We need the top and service side of the case for a bench chiller under 10 kg. One person carries it by the top; test lift 320 N. Our brake can't fold a deep U, so the far side is a separate panel, below z 324.

Mm: x back from the front, y from the middle (service side negative), z from the bench. Outside: x 0–260, y ±100, z 8–343, with the front cut back at 40° above z 278, as far as x 67, where the top starts.

- M3 threads, x/z: service side 14/128, 48/307, 139.5/307, 248/67, 248/307; far side 95/331, 139.5/331, 248/331; top, x/y, 78/0, 251/0.
- Base nuts, M4, x/y: 12/−89, 117/−89, 222/−89. Their screws earth this part, through toothed washers that bite through its coat.
- Top, x/y: handle, M5, 139/±59; 36 mm tank neck, 213/60; tank bosses, 190/40, 236/40, 190/80, 236/80.
- Service side, x/z: coupling blocks, 200/42.5, 235/42.5, each with two M3 threads, one 10.5 forward and 10.5 up, one 10.5 back and 10.5 down; switch, 28×33, 197/95.5; C14 inlet, 232/95.5; DE-9, 232/158.5; grille, 132×243, 102/159.5, its M4 screw, 102/296.5, in an 18 mm ear that steps out over the sheet between z 283 and 289; two 3 mm trim holes, 18/200, 18/210.5.

1,500 a year.

The lift is the hard case for the top. Each handle screw pulls 160 N, about 40 mm from a bent edge. If 100 mm of width shares it, the stress is 160 × 40 / (100 × 1.5² / 6) = 171 MPa. The yield of 5052-H32 is about 190, so this needs a test.

- **Sheet.** 1.5 mm 5052-H32 aluminium, laser-cut, folded and powder coated. About 0.10 m² weighs 0.4 kg; in 1 mm steel it would be 0.8 kg.
- **Folds.** One long bend joins top and service side. On the far side the top turns down 19 mm, which stiffens that edge and takes three screws. A 19 mm lip reaches under the base.
- **Grille opening.** It is 134 mm wide, 1 mm clear each side. Its upright edges turn in 14 mm, because only 35 mm of sheet is left in front of it.
- **Screws.** The M3 holes are countersunk, so heads lie flush. Two clinched nuts take the inlet's screws from outside.
- **Tank neck.** It passes through a 43 mm hole.

CAD program (CadQuery, mm):

```python
"""Cover."""

from math import radians, tan
import cadquery as cq

BOTH = (-1, 1)
T = 1.5
BEND_R = 1.5
RELIEF = 4
PLAY = 0.2
M3_HOLE, M4_HOLE, M5_HOLE, CSK_D = 3.6, 4.8, 5.8, 6.3  # countersink to ISO 15065
M3_CLINCH = 4.2
DEPTH, HALF, BOTTOM, TOP = 260, 100, 8, 343
SLOPE, SLOPE_X, KNEE_Z = radians(40), 67, 278
LIP = 19
SEAM_Z, SEAM_SCREW_Z = 324, 331  # the brake can't fold so deep a U, so the far side is a screwed panel
TRIM_HOLES, TRIM_D = [(18, 200), (18, 210.5)], 3
CORE_X, DUCT_HALF, OPENING_Z = 102, 67, (36, 282.5)
GRILLE_DEEP = 14
EAR_W, THUMB_Z, JOGGLE_Z = 18, 296.5, (283, 289)
HANDLE_X = 139
HANDLE_SCREW_Y = 59
CAP_X = 213
CAP_Y = 60
CAP_D = 42
TANK_BOSSES = [(23 * i, 20 * j) for i in BOTH for j in BOTH]
COUPLING_X = (200, 235)
COUPLING_Z = 42.5
BLOCK_SCREW = 10.5
SWITCH_AT, SWITCH_BODY = (197, 95.5), (28, 33)
INLET_AT = (232, 95.5)
INLET_BODY = (20, 28)
INLET_SCREWS = 40
SERIAL_AT = (232, 158.5)
JACK_SCREWS = 25

# Places on the sides are (x, z), on the top and the lip (x, y)
FRAME_SCREWS, DECK_SCREWS, PANEL_SCREWS = [(48, 307), (14, 128)], [(139.5, 307)], [(248, 307), (248, 67)]
SEAM_SCREWS = [(x, SEAM_SCREW_Z) for x in (95, 139.5, 248)]
TOP_SCREWS = [(78, 0), (251, 0)]
LIP_SCREWS = [(x, -89) for x in (12, 117, 222)]
TANK_SCREWS = [(CAP_X + x, CAP_Y + y) for x, y in TANK_BOSSES]
COUPLINGS = [(x, COUPLING_Z) for x in COUPLING_X]
BLOCK_SCREWS = [(x + BLOCK_SCREW * s, z - BLOCK_SCREW * s) for x, z in COUPLINGS for s in BOTH]
INLET_SEATS = [(INLET_AT[0], INLET_AT[1] + s * INLET_SCREWS / 2) for s in BOTH]
JACK_SEATS = [(SERIAL_AT[0], SERIAL_AT[1] + s * JACK_SCREWS / 2) for s in BOTH]
HANDLE_SCREWS = [(HANDLE_X, HANDLE_SCREW_Y * s) for s in BOTH]

NEAR_SIDE = cq.Workplane("XZ", origin=(0, -HALF, 0))
FAR_SIDE = cq.Workplane("ZX", origin=(0, HALF, 0))
TOP_SIDE = cq.Workplane("XY", origin=(0, 0, TOP))
LIP_SIDE = cq.Workplane("XY", origin=(0, 0, BOTTOM + T))


def block(x, y, z):
    """A box between limits."""
    size = [b - a for a, b in (x, y, z)]
    return cq.Workplane("XY").box(*size, centered=False).translate((x[0], y[0], z[0]))


def grille_return(s):
    """A flange folded inwards along one side of the duct opening."""
    x, y, r = CORE_X + s * DUCT_HALF, -HALF, BEND_R + T
    low, high = OPENING_Z[0] + RELIEF, OPENING_Z[1] - RELIEF
    return (
        cq.Workplane("XY", origin=(0, 0, low))
        .moveTo(x + s * RELIEF, y)
        .lineTo(x + s * r, y)
        .tangentArcPoint((x, y + r), relative=False)
        .lineTo(x, y + GRILLE_DEEP)
        .lineTo(x + s * T, y + GRILLE_DEEP)
        .lineTo(x + s * T, y + r)
        .tangentArcPoint((x + s * r, y + T), relative=False)
        .lineTo(x + s * RELIEF, y + T)
        .close()
        .extrude(high - low)
    )


# Folded sheet: near side with its lip, top, and far side down to the seam
cover = (
    cq.Workplane("XY", origin=(0, 0, BOTTOM))
    .box(DEPTH, 2 * HALF, TOP - BOTTOM, centered=(False, True, False))
    .edges("|X")
    .fillet(BEND_R + T)
    .faces("<X or >X")
    .shell(-T)
    .cut(block((0, DEPTH), (LIP - HALF, HALF), (BOTTOM, SEAM_Z)))
)

# Sloping front edge
brow = KNEE_Z + SLOPE_X * tan(SLOPE)
cover = cover.cut(
    cq.Workplane("XZ")
    .polyline([(0, KNEE_Z), (SLOPE_X, brow), (SLOPE_X, TOP + 1), (0, TOP + 1)])
    .close()
    .extrude(HALF + 1, both=True)
)

# Duct opening; the returns end in bend reliefs
opening_half = DUCT_HALF + RELIEF
ear_half = EAR_W / 2 + 1
cover = (
    cover
    .cut(block((CORE_X - opening_half, CORE_X + opening_half), (-HALF, T - HALF), OPENING_Z))
    .cut(block((CORE_X - ear_half, CORE_X + ear_half), (-HALF, T - HALF), (OPENING_Z[1], JOGGLE_Z[1] + 0.5)))
)
for s in BOTH:
    cover = cover.union(grille_return(s))

# Switch, inlet and serial port
for at, (w, h), r in ((SWITCH_AT, SWITCH_BODY, 0.4), (INLET_AT, INLET_BODY, 3), (SERIAL_AT, (11, 18), 2.5)):
    window = cq.Sketch().rect(w + 2 * PLAY, h + 2 * PLAY).vertices().fillet(r)
    cover = cover.cut(NEAR_SIDE.center(*at).placeSketch(window).extrude(-T))

# Countersunk screws
for face, places in (
    (NEAR_SIDE, FRAME_SCREWS + DECK_SCREWS + PANEL_SCREWS + BLOCK_SCREWS),
    (FAR_SIDE, [(z, x) for x, z in SEAM_SCREWS]),
    (TOP_SIDE, TOP_SCREWS + TANK_SCREWS),
):
    cover = cover.copyWorkplane(face).pushPoints(places).cskHole(M3_HOLE, CSK_D, 90, depth=2 * T)

# Plain holes
for face, places, d in (
    (NEAR_SIDE, TRIM_HOLES, TRIM_D),
    (LIP_SIDE, LIP_SCREWS, M4_HOLE),
    (NEAR_SIDE, [(CORE_X, THUMB_Z)], M4_HOLE),
    (TOP_SIDE, HANDLE_SCREWS, M5_HOLE),
    (NEAR_SIDE, INLET_SEATS, M3_CLINCH),
    (NEAR_SIDE, JACK_SEATS, 3.2),
    (NEAR_SIDE, COUPLINGS, 15),
    (TOP_SIDE, [(CAP_X, CAP_Y)], CAP_D + 1),
):
    cover = cover.copyWorkplane(face).pushPoints(places).hole(d, depth=3 * T)

result = cover
```
